This part ties a reception robot's left shoulder to its column and neck. Datum: floor centre, x to the robot's left, y back, z up; millimetres.

- Column: flank at x 30, y 0 to 60; M6 screws at y 15 and 45, z 780 and 850; a 6 mm dowel at y 30, z 815.
- Shoulder housing: sits on the outer face at (59, 113, 1135), its axis pointing outward and 6° down; spigot 46, four M5 on a 64 circle.
- Neck plate: underside at z 1166; M4 screws at x 43.5, y 167 and 207.
- Gearmotor: 42 across, 77.6 from the shoulder axis, 30° forward of straight down; its carrier has M4 screws at 48 × 40. The belt needs 5 of take-up.
- Encoder head: two M2.5, 20 apart, 28 behind the axis.
- Load: 40 N m from a sideways tug at the hand; belt pull 210 N.
- Dry indoor air; 24 a year.

Three faces at different angles have to hold together: upright at the column, canted 6° at the shoulder, level under the neck plate. One laser-cut sheet with two bends does this without welding, and every hole is cut in the flat. The dowel is pressed into this sheet: its hole is cut small and reamed to 5.98, since a laser holds only about a tenth.

The 40 N m decides the sheet. In 4 mm S355 I estimate 283 MPa beside the housing, against 355; this is to be tested. In 3 mm the bending stress would rise by (4/3)² to about 500 MPa and the plate would yield.

The top flange is 60 mm wide and turns inward under the neck plate, where it is tapped M4. Its bend relief ends in a round window of radius 12 behind the housing, so that no sharp corner lies in the loaded strip.

The motor passes through a slot 42.6 mm wide. This slot and the four for the carrier's screws are 5 mm longer than round holes, to tension the belt. The housing's M5 holes are sized for clinch nuts.

CAD program (CadQuery, mm):

```python
"""Left cheek. The origin is on the shoulder's axis, at the sheet's inner face: x runs down the canted face, y to the robot's back, z outward."""

import math
import cadquery as cq


def sin(a):
    return math.sin(math.radians(a))


def cos(a):
    return math.cos(math.radians(a))


def tan(a):
    return math.tan(math.radians(a))


SIDES = (1, -1)
CLEAR = {2: 2.4, 2.5: 2.9, 3: 3.4, 4: 4.5, 5: 5.5, 6: 6.6, 8: 9}  # ISO 273, medium
CLINCH = {3: (4.2, 6.3, 1.5), 4: (5.4, 7.9, 2), 5: (6.4, 8.7, 2)}  # clinch nuts: hole, body, height
BEARING_PRESS = 0.01
PIN_PRESS = 0.02
PROFILE = 60
SLOT_PITCH = 30
COLUMN_Y = 30
CHEEK_DOWEL = (6, 10)
CHEEK_DOWEL_Z = 815
FRAME_T, CHEEK_BOLTS, CHEEK_BOTTOM, CHEEK_FLANGE, CHEEK_TAP_X, CHEEK_TAP_Y = 4, (780, 850), 760, 26, 43.5, (-21, 19)
CHEEK_BOSS, CHEEK_RELIEF = 35, (25, 30, 12)  # the flange's relief ends in a round window behind the shoulder housing: height, width, radius
SHOULDER, CANT = (241, 113, 1116), 6  # where the axis meets the arm's spar
CHEEK_IN = 183  # from the spar to the cheek's outer face
SHOULDER_PCD = 64
SHOULDER_HOUSING = dict(outside=[(46, -4, 0), (74, 0, 5), (54, 5, 46)], bore=[(37 - BEARING_PRESS, -4, 43), (32, 43, 46)], grooves=[(39, -2.1, -0.5)])
READ_HEAD_R = 28
READ_HEAD_PITCH = 20
SHOULDER_CENTRES = 77.6
MOTOR_TURN = 30
SHOULDER_MOTOR = dict(d=42, length=100, pilot=25, pcd=35, shaft=25)
SLIDE_SCREWS = (48, 40)
BELT_TAKE_UP = 5
NECK_Y = 188
NECK_Z = 1170


def rounded(points, radii):
    """A polygon with rounded corners, with a radius for each."""
    sketch = cq.Sketch().polygon([*points, points[0]])
    for (x, y), r in zip(points, radii):
        sketch = sketch.reset().vertices(cq.selectors.NearestToPointSelector((x, y, 0))).fillet(r)
    return sketch.reset()


def bolt_circle(pcd, count=4, start=45):
    return [(pcd / 2 * cos(start + 360 * k / count), pcd / 2 * sin(start + 360 * k / count)) for k in range(count)]


def corners(width, height, at=(0, 0)):
    return [(at[0] + a * width / 2, at[1] + b * height / 2) for a in SIDES for b in SIDES]


def bend_radius(t):
    return t if t < 3 else 1.25 * t


def k_factor(t):
    return 0.38 if t < 3 else 0.43


def allowance(t, angle):
    """The flat length of a bend."""
    return math.radians(abs(angle)) * (bend_radius(t) + k_factor(t) * t)


def setback(t, angle=90):
    """From a bend's outer corner back to the middle of its allowance."""
    return (bend_radius(t) + t) * tan(abs(angle) / 2) - allowance(t, angle) / 2


def unfolded(t, *legs, angle=90):
    """The flat distance of a point that lies legs away, each measured to the outer corners of bends."""
    return sum(legs) - 2 * setback(t, angle) * (len(legs) - 1)


def folded(part, t, bends):
    """A blank of thickness t, bent at each (x, y, direction of the flange, angle, width), outermost first."""
    for x, y, toward, angle, width in bends:
        a = allowance(t, angle)
        frame = cq.Location((x, y, 0)) * cq.Location((0, 0, 0), (0, 0, 1), toward) * cq.Location((-a / 2, 0, 0))
        local = cq.Workplane(obj=part.val().moved(frame.inverse))
        past = cq.Workplane("XY").box(900, width + 1, 900, centered=(False, True, True))
        z, way = (t + bend_radius(t), -1) if angle > 0 else (-bend_radius(t), 1)
        knee = cq.Workplane("YZ").center(0, 0).moveTo(0, t / 2).rect(width, t).revolve(abs(angle), (0, z), (way, z))
        flange = local.intersect(past.translate((a, 0, 0))).translate((-a, 0, 0)).rotate((0, 0, z), (0, way, z), abs(angle))
        bent = local.cut(past).union(knee).union(flange)
        part = cq.Workplane(obj=bent.val().moved(frame))
    return part


def cheek_blank():
    t = FRAME_T
    # on the shoulder's axis at the arm's spar: x down, z outward, y to the back
    shoulder = cq.Plane(origin=SHOULDER, xDir=(-sin(CANT), 0, -cos(CANT)), normal=(cos(CANT), 0, -sin(CANT)))
    inner, outer = shoulder.toWorldCoords((0, 0, -CHEEK_IN - t)), shoulder.toWorldCoords((0, 0, -CHEEK_IN))
    knee, top = (inner.x - PROFILE / 2) / sin(CANT), (NECK_Z - t - outer.z) / cos(CANT)
    on_column = lambda z: unfolded(t, knee, inner.z - knee * cos(CANT) - z, angle=CANT)
    on_flange = lambda d: -unfolded(t, top, d, angle=90 + CANT)
    front, back = COLUMN_Y - PROFILE / 2 - SHOULDER[1], COLUMN_Y + PROFILE / 2 - SHOULDER[1]
    flange = [NECK_Y - SHOULDER[1] + y + more for y, more in zip(CHEEK_TAP_Y, (-10, 10))]
    high, wide, r = CHEEK_RELIEF
    relief = [(-high / 2, flange[0]), (-high / 2, CHEEK_BOSS + wide), (high / 2, CHEEK_BOSS + wide), (high / 2, CHEEK_BOSS)]
    outline = [(on_column(CHEEK_BOTTOM), front), (on_column(CHEEK_BOTTOM), back), (knee - 12, back), (30, flange[1]), (on_flange(CHEEK_FLANGE), flange[1]), (on_flange(CHEEK_FLANGE), flange[0]),
               *relief, (-34, CHEEK_BOSS), (-34, -CHEEK_BOSS), (64, -80), (knee - 12, front)]
    slots = (  # slots to tension the belt
        cq.Workplane("XY")
        .center(SHOULDER_CENTRES, 0)
        .slot2D(BELT_TAKE_UP + SHOULDER_MOTOR["d"] + 0.6, SHOULDER_MOTOR["d"] + 0.6)
        .pushPoints(corners(*SLIDE_SCREWS))
        .slot2D(BELT_TAKE_UP + CLEAR[4], CLEAR[4])
        .extrude(t)
        .rotate((0, 0, 0), (0, 0, 1), -MOTOR_TURN)
    )
    flat = (
        cq.Workplane("XY")
        .placeSketch(rounded(outline, [6, 6, 10, 20, 4, 4, 4, r, r, r, 8, 15, 30, 20]))
        .extrude(t)
        .pushPoints([(0, 0)])
        .circle(SHOULDER_HOUSING["outside"][0][0] / 2 + 0.15)
        .pushPoints(bolt_circle(SHOULDER_PCD))
        .circle(CLINCH[5][0] / 2)
        .pushPoints([(end * READ_HEAD_PITCH / 2, READ_HEAD_R) for end in SIDES])
        .circle(2.5 / 2)
        .pushPoints([(150, -42)])
        .circle(22)
        .pushPoints([(on_column(z), front + (PROFILE + end * SLOT_PITCH) / 2) for z in CHEEK_BOLTS for end in SIDES])
        .circle(CLEAR[6] / 2)
        .pushPoints([(on_column(CHEEK_DOWEL_Z), (front + back) / 2)])
        .circle((CHEEK_DOWEL[0] - PIN_PRESS) / 2)
        .pushPoints([(on_flange(outer.x + top * sin(CANT) - CHEEK_TAP_X), NECK_Y - SHOULDER[1] + y) for y in CHEEK_TAP_Y])
        .circle(4 / 2)
        .cutBlind(t)
        .cut(slots)
    )
    return flat, t, [(setback(t, 90 + CANT) - top, sum(flange) / 2, 180, -90 - CANT, flange[1] - flange[0]), (knee - setback(t, CANT), (front + back) / 2, 0, CANT, PROFILE)]


blank = cheek_blank()

result = folded(*blank)
```
